Upper housing of a small servo, holding its shafts and mounting it. Datum: lower rim z = 0, body centre, x lengthwise; mm.
- Body 40.5 x 20.2. A deck lip, 38.04 x 17.74 x 1.3, corners cut 5.5, enters the rim. The rim squeezes a 0.6 O-ring, which lies round the deck, to 0.47.
- Thread-forming screws, 1.8, at (±17.55, ±7.4), reach z = 6.1.
- Output, x = -10.25: bearing 10 x 3 from z = 11.4, 137 N; above it a 5.8 x 0.8 O-ring on a 5.99 shaft; horn from z = 16.
- Bushes 1.5 long from z = 11.4: 3.2 across at x = 0.55, 2.7 at x = 9.55.
- Gears: 16.5 across to z = 7.5 on the output; 13.8 to z = 11.05 at x = 0.55; 14.2 to z = 1.65, 9.8 to z = 6.25 and 6.2 to z = 11.05 at x = 9.55.
- Output tab, 2.4 wide, radius 6.8, z = 7.5 to 10.5, points to -x at neutral; stop it at ±90° against 0.54 N m.
- Mounting face z = 3.5; 4.5 holes on 48.5 x 10.
- Label, 15 x 9.5 x 0.2, on the sloping roof.
- -10 to 60 °C; 20,000 yearly.

Bearing, bushes, stops and lugs all have to hold position to one another, so I mould them as one piece in PA6-GF30, parted at the lugs' underside. Walls are 1.2, with the corners filled to take 1.5 pilot holes, 9 deep. The raised roof round the shaft is 2.6, to give depth for the bearing and for the bush at x = 0.55.

The bearing seat is 9.98, a 0.02 press, and ends in a shoulder at z = 14.4. Above it a 7.3 gland squeezes the O-ring by 0.8 - (7.3 - 5.99) / 2 = 0.145, or 18%. Its mouth opens at 20° over 0.4, because a square edge would cut the ring on its way in. The boss tops out at z = 15.8, 0.2 under the horn.

The bush seats are 0.025 tight. Two ribs stand 1.2 off the output's centre plane, half the tab's width, so the tab lands flat at 90°. They meet it at about 6 mm radius: 0.54 / 0.006 = 90 N. The mounting holes are open-sided, in 2.4 thick lugs with a rib on top.

The model, in CadQuery:

```python
"""Top cover. Z_ sizes are heights above the servo's base; the part itself is drawn from its lower rim, which lies at Z_SEAM."""

import math
import cadquery as cq

LENGTH, WIDTH, HEIGHT = 40.5, 20.2, 39.6
CORNER = 1.5
DRAFT = 0.6  # degrees, on moulded walls
INSIDE_R = 0.4  # inside corners of the mouldings
Z_SEAM = 25.2
SCREW_INSET = 2.7  # four case screws, from both walls
SCREW_X, SCREW_Y = LENGTH / 2 - SCREW_INSET, WIDTH / 2 - SCREW_INSET
CORNERS = [(sx, sy) for sx in (-1, 1) for sy in (-1, 1)]
MESH_1 = (0.3, 13, 47, 20, 0.3, 0.07)
MESH_4 = (0.6, 10, 26, 22.5, 0.2, 0.05)
X_OUTPUT = -10.25
X_CENTRE = X_OUTPUT + MESH_4[0] * (MESH_4[1] + MESH_4[2]) / 2
X_MOTOR = X_CENTRE + MESH_1[0] * (MESH_1[1] + MESH_1[2]) / 2
GEAR_1_FACE, GEAR_2_FACE, OUTPUT_FACE, GEAR_3_FACE = 1.3, 1.9, 5.5, 3.2  # the four wheels, from the lowest up
GEAR_GAP = 0.35  # between teeth that pass over each other; the hubs stop each gear well before it is used up
END_PLAY = 0.05  # at each thrust face
Z_GEAR_1 = 23.3
Z_GEAR_2 = Z_GEAR_1 + GEAR_1_FACE + GEAR_GAP
Z_OUTPUT = Z_GEAR_2 + GEAR_2_FACE + GEAR_GAP
Z_GEAR_TOP = Z_OUTPUT + OUTPUT_FACE + GEAR_GAP + GEAR_3_FACE  # upper face of the second and third gear
BORE_LEAD_IN = 0.25
CENTRE_PIN_D = 2.0
END_PIN_D = 1.5
PIN_SLIP = 0.01
CENTRE_BUSH = (CENTRE_PIN_D + PIN_SLIP, 3.2, 4.2)  # bore, seat, flange
END_BUSH = (END_PIN_D + PIN_SLIP, 2.7, 3.6)
BUSH_FLANGE = 0.3
BUSH_GRIP = 0.025  # interference in the nylon; the seat's knurl stands above this size
BEARING_D = 10
BEARING_W = 3
BEARING_GRIP = 0.02  # the upper bearing is pressed into the top cover, up to its shoulder
Z_UPPER_BEARING = Z_GEAR_TOP + GEAR_GAP
TAB_W = 2.4
STOP_W, STOP_Y, Z_STOP = 2.2, 5.3, 33.2  # stop ribs
WALL, CORNER_FILL, ROOM_R = 1.2, 5.5, 2
Z_ROOF, ROOF_KNEE, ROOF_SLOPE, ROOF_BLEND, ROOF_EDGE = 38.2, 0.5, 5, 40, 0.4
Z_LUG, LUG_T, LUG_SPAN, LUG_W, LUG_BOW, LUG_R = 28.7, 2.4, 57, 19.2, 1.1, 1.4
MOUNT_X, MOUNT_Y, MOUNT_D, MOUNT_SLOT = 48.5, 10, 4.5, 2.8  # standard servo mounting pattern
RIB_W, RIB_END, RIB_HIGH, RIB_LOW = 1.2, 27, 2.2, 0.6
SIDE_TAPER = 12  # flanks of spine, boss and pad
SPINE_D, SPINE_END_X, SPINE_END_W, SPINE_CREASE, SPINE_FALL = 17.4, 7.5, 10.6, -2, 1.5
SPINE_NOTCH_X, SPINE_NOTCH_W, SPINE_NOTCH_Y = (1.2, 4.1), 1.5, 3.8
BOSS_D, Z_BOSS = 12.4, 40.8
CROWN_D, CROWN_H = 10.2, 0.2  # low ring on the boss, under the horn's hub
MARK_X, MARK_H, MARK_DEPTH = -17.25, 3.2, 0.1  # shallow flat at the output end of each side
PAD = (6.5, 19.7, 18.0, 1.6, 1.0, 2.0)  # back, front, width, bow of the front, back and front corner radius
PAD_H = 1.9
LABEL = (7.8, 17.3, 15.0, 1.6, 0.8, 1.8)
LABEL_T, LABEL_GAP = 0.2, 0.1
PAD_CORE_L, PAD_CORE_W, PAD_CORE_X = 10.5, 14.4, 12.2
Z_SEATS = Z_GEAR_TOP + END_PLAY + BUSH_FLANGE
SEAT_DEPTH, SEAT_BOSS_D = 1.6, 5.4  # bush seats
GEAR_3_ROOM_R = 7.3
SHAFT_HOLE_D, GLAND_D, Z_GLAND = 6.3, 7.3, 40.55
GLAND_LEAD_IN, GLAND_ANGLE, GLAND_EDGE_R = 0.4, 20, 0.2  # mouth of the shaft seal's gland, ISO 3601-2; the ring goes in greased
PILOT_D, PILOT_DEPTH = 1.5, 9  # for 1.8 mm thread-forming screws
SCREWS = [(sx * SCREW_X, sy * SCREW_Y) for sx, sy in CORNERS]


def tan(degrees):
    return math.tan(math.radians(degrees))


def polar(radius, degrees):
    return radius * math.cos(math.radians(degrees)), radius * math.sin(math.radians(degrees))


def circles(part, diameter, z):
    """The round edges of that diameter at that height."""
    return [e for e in part.edges("%CIRCLE").vals() if abs(2 * e.radius() - diameter) < 0.01 and abs(e.arcCenter().z - z) < 0.01]


def cylinder(diameter, height, x, z):
    return cq.Workplane("XY", origin=(x, 0, z)).circle(diameter / 2).extrude(height)


def lead_in(diameter, size, x, z, way):
    """The cone that chamfers the mouth of a bore at (x, 0, z); the bore runs from there up (1) or down (-1)."""
    return cq.Solid.makeCone(diameter / 2 + size, diameter / 2 - size, 2 * size, cq.Vector(x, 0, z), cq.Vector(0, 0, way))


def outline():
    """The body's section."""
    return cq.Sketch().rect(LENGTH, WIDTH).vertices().fillet(CORNER)


def octagon():
    """The gear room of the top cover, whose corners are filled for the screws."""
    return (
        cq.Sketch()
        .rect(LENGTH - 2 * WALL, WIDTH - 2 * WALL)
        .vertices()
        .chamfer(CORNER_FILL)
        .reset()
        .vertices()
        .fillet(ROOM_R)
    )


def shield(sizes, grow=0.0):
    """The shape of the label and its pad, measured from the roof's knee: a straight back and a bowed front."""
    back, front, width, bow, back_r, front_r = sizes
    back, front, half = back - ROOF_KNEE - grow, front - ROOF_KNEE + grow, width / 2 + grow
    return (
        cq.Sketch()
        .segment((front - bow, half), (back, half))
        .segment((back, half), (back, -half))
        .segment((back, -half), (front - bow, -half))
        .arc((front - bow, -half), (front, 0.0), (front - bow, half))
        .assemble()
        .vertices(">X")
        .fillet(front_r + grow)
        .reset()
        .vertices("<X")
        .fillet(back_r + grow)
    )


def roof_plane(above=0.0):
    """The sloping part of the top cover's roof, or a plane above it."""
    plane = cq.Plane(origin=(ROOF_KNEE, 0, Z_ROOF - Z_SEAM), xDir=(1, 0, -tan(ROOF_SLOPE)), normal=(tan(ROOF_SLOPE), 0, 1))
    return cq.Workplane(plane).workplane(offset=above)


def over_roof(z, knee, slope):
    """All that lies above a roof which is level up to the knee and then falls."""
    side = cq.Workplane("XZ").moveTo(-LENGTH, z)
    if slope == ROOF_SLOPE:
        reach = ROOF_BLEND * tan(slope / 2)
        dx, dz = polar(reach, -slope)
        side = side.lineTo(knee - reach, z).tangentArcPoint((knee + dx, z + dz), relative=False)
    else:
        side = side.lineTo(knee, z)
    return (
        side.lineTo(LENGTH, z - (LENGTH - knee) * tan(slope))
        .lineTo(LENGTH, z + 10)
        .lineTo(-LENGTH, z + 10)
        .close()
        .extrude(WIDTH, both=True)
    )


def spine():
    """The raised field round the shaft, which narrows toward the label and is notched twice on each side."""
    foot = Z_ROOF - Z_SEAM - 1
    radius, reach = SPINE_D / 2 + tan(SIDE_TAPER), SPINE_END_X - X_OUTPUT
    touch = math.degrees(math.atan2(SPINE_END_W / 2, reach) + math.acos(radius / math.hypot(reach, SPINE_END_W / 2)))
    field = (
        cq.Workplane("XY", origin=(X_OUTPUT, 0, foot))
        .moveTo(*polar(radius, touch))
        .threePointArc((-radius, 0), polar(radius, -touch))
        .lineTo(reach, -SPINE_END_W / 2)
        .lineTo(reach, SPINE_END_W / 2)
        .close()
        .extrude(HEIGHT - Z_SEAM - foot, taper=SIDE_TAPER)
        .faces(">Z")
        .edges("not >X")
        .fillet(0.3)
    )
    notches = (
        cq.Workplane("XY", origin=(0, 0, foot))
        .pushPoints([(x, side * (SPINE_NOTCH_Y + 3)) for x in SPINE_NOTCH_X for side in (-1, 1)])
        .rect(SPINE_NOTCH_W, 6)
        .extrude(4)
        .edges("|Z")
        .fillet(0.4)
    )
    return field.cut(over_roof(HEIGHT - Z_SEAM + 0.1, SPINE_CREASE - 0.1 / tan(SPINE_FALL), SPINE_FALL)).cut(notches)


def label_pad():
    pad = roof_plane(-0.3).placeSketch(shield(PAD)).extrude(PAD_H + 0.3, taper=SIDE_TAPER)
    pad = pad.faces(">Z").edges().fillet(0.4)
    return pad.cut(roof_plane(PAD_H).placeSketch(shield(LABEL, LABEL_GAP)).extrude(-LABEL_T))


def gear_room():
    """The hollow of the top cover, with the bosses and the stop ribs that hang into it."""
    roof = Z_ROOF - Z_SEAM
    room = (
        cq.Workplane("XY")
        .placeSketch(octagon())
        .extrude(roof, taper=DRAFT)
        .cut(over_roof(roof - WALL, ROOF_KNEE, ROOF_SLOPE))
    )
    room = room.edges().filter(lambda e: e.BoundingBox().zmin > 1).fillet(INSIDE_R)
    core = (
        cq.Sketch()
        .push([(PAD_CORE_X - ROOF_KNEE, 0)])
        .rect(PAD_CORE_L, PAD_CORE_W)
        .reset()
        .vertices()
        .fillet(3)
    )
    room = room.union(roof_plane(-WALL - 0.5).placeSketch(core).extrude(PAD_H - LABEL_T + 0.5, taper=SIDE_TAPER))
    room = room.union(cylinder(2 * GEAR_3_ROOM_R, Z_SEATS + END_PLAY - Z_SEAM, X_CENTRE, 0))
    for x, diameter in ((X_OUTPUT, BEARING_D + 2 * WALL), (X_CENTRE, SEAT_BOSS_D), (X_MOTOR, SEAT_BOSS_D)):
        room = room.cut(cylinder(diameter, 4, x, Z_SEATS - Z_SEAM))
    stops = (
        cq.Workplane("XY", origin=(0, 0, roof))
        .pushPoints([(X_OUTPUT + (TAB_W + STOP_W) / 2, side * (STOP_Y + 3)) for side in (-1, 1)])
        .rect(STOP_W, 6)
        .extrude(-(Z_ROOF - Z_STOP), taper=DRAFT)
    )
    return room.cut(stops)


lug, roof, boss = Z_LUG - Z_SEAM, Z_ROOF - Z_SEAM, Z_BOSS - Z_SEAM

# shell, parted at the underside of the lugs
cover = (
    cq.Workplane("XY", origin=(0, 0, lug))
    .placeSketch(outline())
    .extrude(HEIGHT - Z_LUG, taper=DRAFT)
    .cut(over_roof(roof, ROOF_KNEE, ROOF_SLOPE))
)
cover = cover.edges().filter(lambda e: e.BoundingBox().zmin > lug + 1).fillet(ROOF_EDGE)
cover = cover.union(cq.Workplane("XY", origin=(0, 0, lug)).placeSketch(outline()).extrude(-lug, taper=DRAFT))
mark_l = 2 * CORNER + 1
cover = cover.cut(
    cq.Workplane("XY")
    .pushPoints([(MARK_X - mark_l, side * WIDTH / 2) for side in (-1, 1)])
    .box(mark_l, 2 * MARK_DEPTH, MARK_H, centered=(False, True, False))
)

# lugs with open-sided holes, and their ribs
x, y = LUG_SPAN / 2 - LUG_BOW, LUG_W / 2
lugs = (
    cq.Workplane("XY", origin=(0, 0, lug))
    .moveTo(-x, -y)
    .lineTo(x, -y)
    .threePointArc((LUG_SPAN / 2, 0), (x, y))
    .lineTo(-x, y)
    .threePointArc((-LUG_SPAN / 2, 0), (-x, -y))
    .close()
    .extrude(LUG_T)
    .edges("|Z")
    .fillet(LUG_R)
)
holes = cq.Workplane("XY", origin=(0, 0, lug)).rarray(MOUNT_X, MOUNT_Y, 2, 2).circle(MOUNT_D / 2).extrude(LUG_T)
slots = cq.Workplane("XY", origin=(0, 0, lug)).rarray(LUG_SPAN, MOUNT_Y, 2, 2).rect(LUG_SPAN - MOUNT_X, MOUNT_SLOT).extrude(LUG_T)
cover = cover.union(lugs.cut(holes).cut(slots))
top = lug + LUG_T
half = [(RIB_END, top), (RIB_END, top + RIB_LOW), (LENGTH / 2 - 0.2, top + RIB_HIGH)]
cover = cover.union(
    cq.Workplane("XZ").polyline(half + [(-x, z) for x, z in reversed(half)]).close().extrude(RIB_W / 2, both=True)
)

# spine, label pad and shaft boss
cover = cover.union(spine()).union(label_pad())
cover = cover.union(
    cq.Workplane(
        obj=cq.Solid.makeCone(
            BOSS_D / 2,
            BOSS_D / 2 - (Z_BOSS - HEIGHT) * tan(SIDE_TAPER),
            Z_BOSS - HEIGHT + 0.2,
            cq.Vector(X_OUTPUT, 0, HEIGHT - Z_SEAM - 0.2),
        )
    )
)
cover = cover.faces(">Z").edges().fillet(0.4)
cover = cover.union(cq.Workplane("XY", origin=(X_OUTPUT, 0, boss)).circle(CROWN_D / 2).extrude(CROWN_H, taper=SIDE_TAPER))

# inside
cover = cover.cut(gear_room())
cover = cover.cut(cq.Workplane("XY").pushPoints(SCREWS).circle(PILOT_D / 2).extrude(PILOT_DEPTH, taper=DRAFT))
seats, shoulder = Z_SEATS - Z_SEAM, Z_UPPER_BEARING + BEARING_W - Z_SEAM
press_seats = [
    (X_OUTPUT, BEARING_D - BEARING_GRIP, shoulder),
    (X_CENTRE, CENTRE_BUSH[1] - BUSH_GRIP, seats + SEAT_DEPTH),
    (X_MOTOR, END_BUSH[1] - BUSH_GRIP, seats + SEAT_DEPTH),
]
shaft_way = [(X_OUTPUT, GLAND_D, Z_GLAND - Z_SEAM), (X_OUTPUT, SHAFT_HOLE_D, boss + CROWN_H)]
for x, diameter, end in press_seats + shaft_way:
    cover = cover.cut(cylinder(diameter, end - seats, x, seats))
for x, diameter, _ in press_seats:
    cover = cover.cut(cq.Workplane(obj=lead_in(diameter, BORE_LEAD_IN, x, seats, 1)))

# the gland's mouth leads the shaft seal in, and keeps the shoulder clear of the bearing's inner ring
mouth = GLAND_D + 2 * GLAND_LEAD_IN * tan(GLAND_ANGLE)
cover = cover.cut(
    cq.Workplane(obj=cq.Solid.makeCone(mouth / 2, GLAND_D / 2, GLAND_LEAD_IN, cq.Vector(X_OUTPUT, 0, shoulder)))
)
cover = cover.newObject(
    circles(cover, mouth, shoulder) + circles(cover, GLAND_D, shoulder + GLAND_LEAD_IN)
).fillet(GLAND_EDGE_R)

result = cover
```
